The right flank of a sewer crawler closes a greased gear train and carries three axles; weight is welcome here. From the middle axle (x forward, z up), the body offers a recess 6 mm deep, x −172 to 186 and z −35 to 38, its lower front corner cut off by 24 mm at 45°. The gear room in it is a round-ended slot, 325 × 45 mm. M4 threads lie at x ±25, ±85 and ±148, z ±29.5. Bearing carriers of 38.08 mm go in at x −140, 0 and 140, each with a 48 mm flange outside over a 42 × 1.5 O-ring, and bring up to 800 N radially. Idler pins of 10 mm stand 3.5 mm into the plate at x ±36, ±70 and ±104. It must hold out 3 m of sewage, admit fresh grease and come off when stuck. We need 150 a year.

Free-cutting brass doesn't rust, adds weight and mills easily, so the plate is milled from flat bar, 6 mm thick to lie flush.

The carriers slip into three 38.11 mm bores with 0.03 mm of play, and retaining compound, not screws, holds them. A press fit in 38 mm bores, with 0.08 mm of interference, would keep the brass round them at over 100 MPa of tension, and under such tension the ammonia in sewage can crack free-cutting brass. The 800 N presses on 38 × 5.1 mm, between the chamfers of bore and carrier, with only 4.1 MPa on average. Around each, a groove 2 mm wide and 1.15 deep in the outer face holds the carrier's O-ring. On the inner face a larger groove for 2 mm cord runs round the gear room, inside the row of screws, so no screw hole needs sealing.

Twelve counterbores, 4 mm deep, sink the M4 heads flush and leave 2 mm under them. At x ±25 and ±85 the seal's groove runs 0.5 mm under their rims, where only 0.45 mm is left; that is enough, since the heads bear almost wholly beside it. Blind holes of 10.05 mm, 4 deep, support the free ends of the idler pins.

An M6 port at x 70, z 18 opens into the gear room for grease. Two M4 threads, diagonally opposite at x ±116 and over solid body, take jacking screws that push the plate off its seal. The upper outer edge has a 3 mm chamfer.

The model, in build123d:

```python
"""Right side plate."""

from functools import cache
from math import radians, tan
from build123d import *

Y = Vector(0, 1, 0)
SIDES = (1, -1)  # signs of x: front, rear
CUT = Mode.SUBTRACT
CLEARANCE = {2: 2.4, 2.5: 2.9, 3: 3.4, 4: 4.5, 5: 5.5, 6: 6.6, 8: 9}
GROOVE = {2: (2.5, 1.55), 1.5: (2, 1.15)}  # O-ring cord: width and depth of its groove
AXLE_PITCH = 140
AXLES = (-AXLE_PITCH, 0, AXLE_PITCH)
NOSE = 186
BELLY = -35
DECK = 38
NOSE_BEVEL = 24
PLATE_T, PLATE_REAR = 6, -172
PLATE_SCREWS = [(s * x, h) for x in (25, 85, 148) for s in SIDES for h in (29.5, -29.5)]
JACKING_THREADS, GREASE_PORT = [(s * 116, s * 29.5) for s in SIDES], (70, 18)
AXLE_M = 2
IDLER_TEETH = 17
IDLER_STEP = AXLE_M * IDLER_TEETH
IDLERS = [s * AXLE_PITCH / 2 + k * IDLER_STEP for s in (-1, 1) for k in (-1, 0, 1)]
IDLER_PIN_D = 10
CARRIER_SEAT = 38.11  # the 38.08 mm carriers slip in, with room for retaining compound: a press fit would let the brass crack
CARRIER_RING = 42


def around(size, middle=0):
    return middle - size / 2, middle + size / 2


def outline(points):
    """A flat face through corners (u, v) or (u, v, radius)."""
    with BuildSketch(mode=Mode.PRIVATE) as sketch:
        with BuildLine():
            Polyline(*[p[:2] for p in points], close=True)
        make_face()
        for u, v, r in [p for p in points if len(p) == 3]:
            fillet(sketch.vertices().sort_by_distance((u, v, 0))[0], r)
    return sketch.face()


def slot(u, width):
    """A round-ended face between the limits u."""
    with BuildSketch(mode=Mode.PRIVATE) as sketch:
        with Locations((sum(u) / 2, 0)):
            SlotOverall(u[1] - u[0], width)
    return sketch.face()


def prism(face, plane, limits, mode=Mode.ADD):
    """The face laid in the plane and extruded between limits along its normal."""
    add(Solid.extrude(plane.offset(limits[0]) * face, plane.z_dir * (limits[1] - limits[0])), mode=mode)


def spun(points):
    """A solid of revolution about z through corners (diameter, z) or (diameter, z, chamfer)."""
    corners, path = [Vector(p[0] / 2, 0, p[1]) for p in points], []
    for k, (p, here) in enumerate(zip(points, corners)):
        path += [here + (corners[j % len(corners)] - here).normalized() * p[2] for j in (k - 1, k + 1)] if len(p) == 3 else [here]
    return Solid.revolve(Face(Wire.make_polygon(path)), 360, Axis.Z)


def holes(places, way, *steps, point=False, lead=0):
    """Holes from each place along way; steps are (diameter, depth from the mouth); lead is the mouth's chamfer."""
    points, top = [(0, 0), *([(steps[0][0] + 2 * lead, 0)] if lead else [])], lead
    for d, deep in steps:
        points, top = [*points, (d, top), (d, deep)], deep
    tool = spun([*points, (0, top + point * steps[-1][0] / 2 / tan(radians(59)))])
    add([Plane(at, z_dir=way) * tool for at in places], mode=CUT)


def seal_groove(path, cord, plane):
    """The groove of a face seal, sunk behind the plane."""
    wide, deep = GROOVE[cord]
    rim = path.outer_wire()
    prism(Face(rim.offset_2d(wide / 2), [rim.offset_2d(-wide / 2)]), plane, (-deep, 0), CUT)


SIDE_VIEW = Plane.XZ
PLATE_SEAL = slot(around(2 * (AXLE_PITCH + 25)), 50)
CARRIER_SEAL = Face(Wire.make_circle((CARRIER_RING + 1.5) / 2))


@cache
def make_left_side_plate():
    with BuildPart() as plate:
        rear = PLATE_REAR + 0.2
        prism(outline([(rear, BELLY), (NOSE - NOSE_BEVEL, BELLY), (NOSE, BELLY + NOSE_BEVEL), (NOSE, DECK), (rear, DECK)]), SIDE_VIEW, (-PLATE_T, 0))
        chamfer(plate.edges().filter_by(Axis.X).group_by(Axis.Y)[-1].sort_by(Axis.Z)[-1], 3)
        holes([(x, PLATE_T, 0) for x in AXLES], -Y, (CARRIER_SEAT, PLATE_T), lead=0.4)
        holes([(x, PLATE_T, h) for x, h in PLATE_SCREWS], -Y, (7.5, 4), (CLEARANCE[4], PLATE_T))
        holes([(x, PLATE_T, h) for x, h in JACKING_THREADS], -Y, (4, PLATE_T))
        holes([(GREASE_PORT[0], PLATE_T, GREASE_PORT[1])], -Y, (6, PLATE_T))
        holes([(x, 0, 0) for x in IDLERS], Y, (IDLER_PIN_D + 0.05, 4), lead=0.4)
        seal_groove(PLATE_SEAL, 2, SIDE_VIEW)
        for x in AXLES:
            seal_groove(CARRIER_SEAL, 1.5, Plane((x, PLATE_T, 0), z_dir=Y))
    return plate.part


@cache
def make_right_side_plate():
    with BuildPart() as plate:
        add(make_left_side_plate())
        mirror(about=Plane.XZ, mode=Mode.REPLACE)
    return plate.part


result = make_right_side_plate()
```
